An electrician screws this part up by hand to close the cable gland of an outdoor plug. It must stay where it is left, and come off again by hand. Sizes are in mm from the shoulder on the housing where it stops.

- Neck: M50 x 2 thread from 12 to 20, where the neck ends. The cap starts 10 short of the shoulder.
- Inside the neck: 36 saw teeth, 0.8 deep, to a radius of about 22.
- Cable clamp: six fingers with round knuckles of 3 radius, reaching 17.9 from the axis at 26. Closing the cap must push them in by about 5.
- Cable: up to 21 across.
- Hand torque 6 N m, often with wet hands or gloves; a 100 N cable pull comes through the fingers.
- 200,000 a year.

Thread, pressing face and lock can all be one moulding, so this is a single piece of PA6 V0, which also lets the lock flex. A threaded sleeve in the mould unscrews to free it.

A 30° cone turns 10 mm of travel into 10 x tan 30° = 5.8 mm at the cone's face, enough for the knuckles. It ends in a 22.8 mm hole for the cable. The web stays 0.4 mm clear of the neck when the mouth reaches the shoulder.

Four pawls, 10 mm wide and about 14 mm long, reach into the neck and click over its teeth. Taken as flat strips, they are strained by about 1.5 x 1.75 x 0.8 / 12.3² = 1.4% when they bend in by 0.8 mm. With 36 teeth and a 2 mm pitch, the cap locks every 0.06 mm of travel. Small windows let the mould reach behind the pawls' teeth.

Twelve slanted ridges, about 1.5 mm high at the back, give the hand its hold and fade toward the mouth. The back is hollowed between skirt and cone to keep the walls even.

The part in FreeCAD (millimetres):

```python
"""Gland cap.

z runs from its mouth toward the cable end; at the start the mouth is 10 mm behind the housing's shoulder.
Only NECK_TO and CAP_AT count from the housing's front edge, 80.5 mm ahead of that shoulder.
"""

import FreeCAD as App
import Part
from FreeCAD import Vector
from math import cos, radians, sin, tan

WALL = 2.5
EDGE_R = 0.4
CORNER_R = 0.7
PLAY = 0.2
DRAFT = 0.6
NECK_R = 23.5
THREAD_D = 50
NECK_TO = 100.5
CAP_AT, CAP_L, CAP_MOUTH_R, CAP_TAPER, CAP_EDGE_R = 90.5, 29, 26.5, 5, 2
RIDGES, RIDGE_FROM, RIDGE_TO, RIDGE_H = 12, 1, 25.5, 1.6
RIDGE_PHASE, RIDGE_BACK, RIDGE_FLANK = -4, 26, 1.5  # degrees
RIDGE_SWEEP = (27.5, 20, 11, 0)  # degrees, at even steps from the mouth
NOTCHES, NOTCH_SPAN, NOTCH_PHASE, NOTCH_DEPTH, NOTCH_L = 3, 45, 30, 0.5, 2
CONE_FROM, CONE_R, CONE_ANGLE, CAP_TRAVEL, ENTRY_R, ENTRY_RIM = 14.8, 19.1, 30, 10, 11.4, 3.3
CONE_SLOPE = tan(radians(CONE_ANGLE))
WEB_AT = NECK_TO - CAP_AT + CAP_TRAVEL + 2 * PLAY  # clear of the neck when the mouth stops on the grip's shoulder
RATCHET_TEETH, RATCHET_R, RATCHET_DEPTH = 36, 21.7, 0.8
RATCHET_FLANK = 1.6  # degrees; the steep flank rises at 53, so a firm hand can undo the cap
PAWLS = 4
PAWL_FROM = 1
PAWL_R = 20.7
PAWL_W = 10
PAWL_TOOTH_L = 3
PAWL_WINDOW = (1.6, 4)

AXIS = Vector(0, 0, 1)


def polar(r, angle):
    return r * cos(radians(angle)), r * sin(radians(angle))


def around(shape, count, start=0):
    """Copies of a shape, turned evenly about the axis."""
    return [shape.rotated(Vector(), AXIS, start + k * 360 / count) for k in range(count)]


def rims(part, *places):
    """The round edges at these (radius, height)."""
    return [edge for edge in part.Edges if isinstance(edge.Curve, Part.Circle)
            and any(abs(edge.Curve.Radius - r) + abs(edge.Curve.Center.z - z) < 1e-3 for r, z in places)]


def face(points):
    return Part.Face(Part.makePolygon(points + points[:1]))


def drafted_block(x, y, length, width, z, height):
    """A block with its low corner at x, y that widens by the draft from z on, downward if the height is negative."""
    wires = []
    for level, grow in ((z, 0), (z + height, abs(height) * tan(radians(DRAFT)))):
        x0, x1, y0, y1 = x - grow, x + length + grow, y - grow, y + width + grow
        wires.append(Part.makePolygon([Vector(x0, y0, level), Vector(x1, y0, level), Vector(x1, y1, level),
                                       Vector(x0, y1, level), Vector(x0, y0, level)]))
    return Part.makeLoft(wires, True, True)


def saw_teeth(r):
    """Corners of the ratchet's teeth, which reach out to r: inner, outer, inner and so on, the gentle flank first."""
    step = 360 / RATCHET_TEETH
    return [corner for k in range(RATCHET_TEETH)
            for corner in (polar(r - RATCHET_DEPTH, (k - 0.5) * step), polar(r, (k + 0.5) * step - RATCHET_FLANK))]


def cap_r(z):
    return CAP_MOUTH_R + z * tan(radians(CAP_TAPER))


def grip_ridge():
    """A saw tooth that winds round the cap and fades toward its mouth."""
    sections = []
    for k, sweep_angle in enumerate(RIDGE_SWEEP):
        share = k / (len(RIDGE_SWEEP) - 1)
        z, angle = RIDGE_FROM + share * (RIDGE_TO - RIDGE_FROM), RIDGE_PHASE - sweep_angle
        r, h = cap_r(z) - PLAY / 2, share * RIDGE_H
        tip = Vector(*polar(r + h, angle), z)
        middle = Vector(*polar(r + h / 2, angle - RIDGE_BACK / 2), z)
        end = Vector(*polar(r, angle - RIDGE_BACK), z)
        root = Vector(*polar(r - EDGE_R, angle + RIDGE_FLANK), z)
        sections.append(Part.Wire([Part.Arc(tip, middle, end).toShape(),
                                   Part.LineSegment(end, root).toShape(),
                                   Part.LineSegment(root, tip).toShape()]))
    return Part.makeLoft(sections, True, False, False, 8)


def pawl_windows():
    """Through these the mould reaches the backs of the pawls' teeth."""
    length, width = PAWL_WINDOW
    window = drafted_block(PAWL_R - PLAY, -width / 2, length, width, PAWL_FROM + PAWL_TOOTH_L, WEB_AT)
    return around(window, PAWLS)


bore, web, back = THREAD_D / 2, WEB_AT + WALL, cap_r(RIDGE_TO) - PLAY / 2
corners = [(cap_r(web) - WALL, web), (CONE_R - (web - CONE_FROM) * CONE_SLOPE + WALL, web)]

# Threaded skirt, and pressing cone with a sleeve for the pawls; the back is hollowed between them
profile = [(bore, 0), (CAP_MOUTH_R, 0), (cap_r(RIDGE_TO), RIDGE_TO), (back, CAP_L), (back - WALL, CAP_L), *corners,
           (ENTRY_R + ENTRY_RIM, CAP_L), (ENTRY_R, CAP_L), (ENTRY_R, CONE_FROM + (CONE_R - ENTRY_R) / CONE_SLOPE),
           (CONE_R, CONE_FROM), (CONE_R + PLAY, PAWL_FROM), (PAWL_R, PAWL_FROM), (PAWL_R + PLAY, WEB_AT),
           (bore, WEB_AT)]
cap = face([Vector(r, 0, z) for r, z in profile]).revolve(Vector(), AXIS, 360)
cap = cap.makeFillet(CAP_EDGE_R, rims(cap, (back, CAP_L)))
cap = cap.makeFillet(CORNER_R, rims(cap, (CAP_MOUTH_R, 0), (ENTRY_R, CAP_L), *corners))

# The sleeve is cut into four pawls, each with a tooth at its tip
gap = drafted_block(PAWL_W / 2, PAWL_W / 2, PAWL_R, PAWL_R, CONE_FROM, -CONE_FROM)
gap = gap.common(Part.makeCylinder(NECK_R, CONE_FROM))
cap = cap.cut(around(gap, PAWLS))
tooth = saw_teeth(RATCHET_R + PLAY)[:3]
tooth += [(PAWL_R - PLAY, y) for _, y in tooth[::-2]]
pawl_tooth = face([Vector(x, y, PAWL_FROM) for x, y in tooth]).extrude(Vector(0, 0, PAWL_TOOTH_L))
cap = cap.fuse(around(pawl_tooth, PAWLS)).removeSplitter()
cap = cap.cut(pawl_windows())

# Grip ridges, and shallow notches in the mouth
cap = cap.fuse(around(grip_ridge(), RIDGES)).removeSplitter()
notch = face([Vector(bore - NOTCH_DEPTH, 0, -NOTCH_L), Vector(bore + NOTCH_DEPTH, 0, -NOTCH_L),
              Vector(bore + NOTCH_DEPTH, 0, NOTCH_L), Vector(bore - NOTCH_DEPTH, 0, NOTCH_L)])
notch = notch.revolve(Vector(), AXIS, NOTCH_SPAN)
cap = cap.cut(around(notch, NOTCHES, NOTCH_PHASE - NOTCH_SPAN / 2))

result = cap.removeSplitter()
Part.show(result)
```
